This part keeps a wheel on a pool floor cleaner and is what the owner sees in the middle of it. It stands still while the wheel turns round it.

All positions are x from the cleaner's middle plane. The fixed axle, 8 mm thick, ends at 116.5 with an M4 thread, tapped 10 mm deep. An M4 × 10 pan-head screw with a locking patch goes in, its head 8 mm across and 3.1 mm high. The wheel's recess is 29 mm across, with its floor at 115.5 and its mouth at 122.3. Inside it, a bush's flange 15 mm across ends at 116.0; the cap stops it from coming outward.

Nothing may stand more than 1 mm proud of the wheel, since parcels land on this face. Outward pull on the wheel: 110 N. Chlorinated water, sun. 300,000 a year.

The cap must clamp on the axle, not on the wheel. Its flat inner ring, 11.6 mm across, seats on the axle's end at x = 116.5. The bush's flange keeps 0.5 mm of play and runs against that same ring, so I mould the cap in acetal.

The floor under the screw is 3.1 mm thick. At 110 N the shear round the head is 110 / (π × 8 × 3.1) = 1.4 MPa, and 6.9 mm of screw is left for the thread.

The outside is 28 mm across, about 0.5 mm clear of the turning recess all round, and the rim stops 0.9 mm above the recess floor. A hollow in the middle sinks the screw head flush with the cap's top at x = 122.7, only 0.4 mm proud of the wheel. The inside is cored out to walls of about 2 mm to avoid sink marks on the visible face.

The model, in CadQuery:

```python
"""Hub cap. z runs outward along the axle from the wheel's inner edge, which lies at x = 92 from the cleaner's middle plane."""

import cadquery as cq

WHEEL_X = 92
FLANGE_R = 70
FACE = [(14.55, 30.3), (45, 28), (FLANGE_R, 24.5)]  # radius, height
CAP_D = 28
CAP_SEAT_Z = 23.5
CAP_FLOOR = 3.1
CAP_RIM_Z = CAP_SEAT_Z + 0.9
AXLE_END_X = 116.5


def turned(*points):
    """A polygon of (radius, z), revolved about z."""
    return cq.Workplane("XZ").polyline(points).close().revolve(360, (0, 0), (0, 1))


def make_hub_cap():
    top, rim, floor = FACE[0][1] + 0.2, CAP_D / 2, AXLE_END_X - WHEEL_X
    outside = [(rim, CAP_RIM_Z), (rim - 0.1, top - 0.4), (rim - 0.5, top), (7, top + 0.2), (4.8, floor + CAP_FLOOR), (2.1, floor + CAP_FLOOR)]
    return turned(*outside, (2.1, floor), (5.8, floor), (7.4, top - 2), (rim - 2.1, top - 2), (rim - 2, CAP_RIM_Z))


result = make_hub_cap()
```
